Two of these sit on a level 22 mm shaft beside a stack of pallets, and swing up to lift the front edge of all but the lowest pallet by 15 mm, each carrying 324 N. From the shaft's axis, the pallet's edge is 70 mm away, and its opening, 300 mm wide, reaches from 78 mm below the axis to 5 mm above it; the shaft turns the part from 55° below level to 16° above, and pallets may lie 5 mm off. The part must turn with the shaft and run between two bearing flanges 13 mm apart; 80 are needed a year.

The pawl must slip into the opening, lift, and swing clear again. I cut it from 12 mm S235 plate, which leaves 1 mm between the flanges.

The shape is a hub of 22 mm radius that tapers to a tip of 5 mm radius, 94 mm out and 12 mm below the axis. At 16° up, the top of the tip is 19 to 20 mm above the axis, and so about 15 mm above the opening's roof. It bears 24 mm inside the pallet's edge, or 19 mm if the pallet is 5 mm off. Swung down, it ends about 49 mm from the axis, clear of the edge at 70.

The taper follows the moment: near the hub, 324 N on a 70 mm arm gives about 9 MPa. A 6 mm cross hole through hub and shaft takes a spring pin. It carries 31 N m, or 1.4 kN on each side of the shaft, and needs no keyway.

The model, in CadQuery:

```python
"""Pawl. Reaches into the second pallet, and lifts the stack off the lowest one."""

import math
import cadquery as cq


def sin(degrees):
    return math.sin(math.radians(degrees))


def cos(degrees):
    return math.cos(math.radians(degrees))


ARM_T = 12
SPRING_PIN = 6
PAWL_SHAFT = {"type": "round", "d": 22}
PAWL_TIP = (94, -12)


def link(a, ra, b, rb):
    """Two circles and their common tangents, as a closed outline."""
    way = math.degrees(math.atan2(b[1] - a[1], b[0] - a[0]))
    open_by = math.degrees(math.acos((ra - rb) / math.dist(a, b)))

    def at(c, r, angle):
        return (c[0] + r * cos(angle), c[1] + r * sin(angle))

    return (
        cq.Workplane("XY")
        .moveTo(*at(a, ra, way - open_by))
        .lineTo(*at(b, rb, way - open_by))
        .threePointArc(at(b, rb, way), at(b, rb, way + open_by))
        .lineTo(*at(a, ra, way + open_by))
        .threePointArc(at(a, ra, way + 180), at(a, ra, way - open_by))
        .close()
    )


shaft = cq.Workplane("XY").circle(PAWL_SHAFT["d"] / 2).extrude(ARM_T)
spring_pin = (
    cq.Workplane("XZ", origin=(0, 0, ARM_T / 2))
    .circle(SPRING_PIN / 2)
    .extrude(30, both=True)
)

result = link((0, 0), 22, PAWL_TIP, 5).extrude(ARM_T).cut(shaft).cut(spring_pin)
```
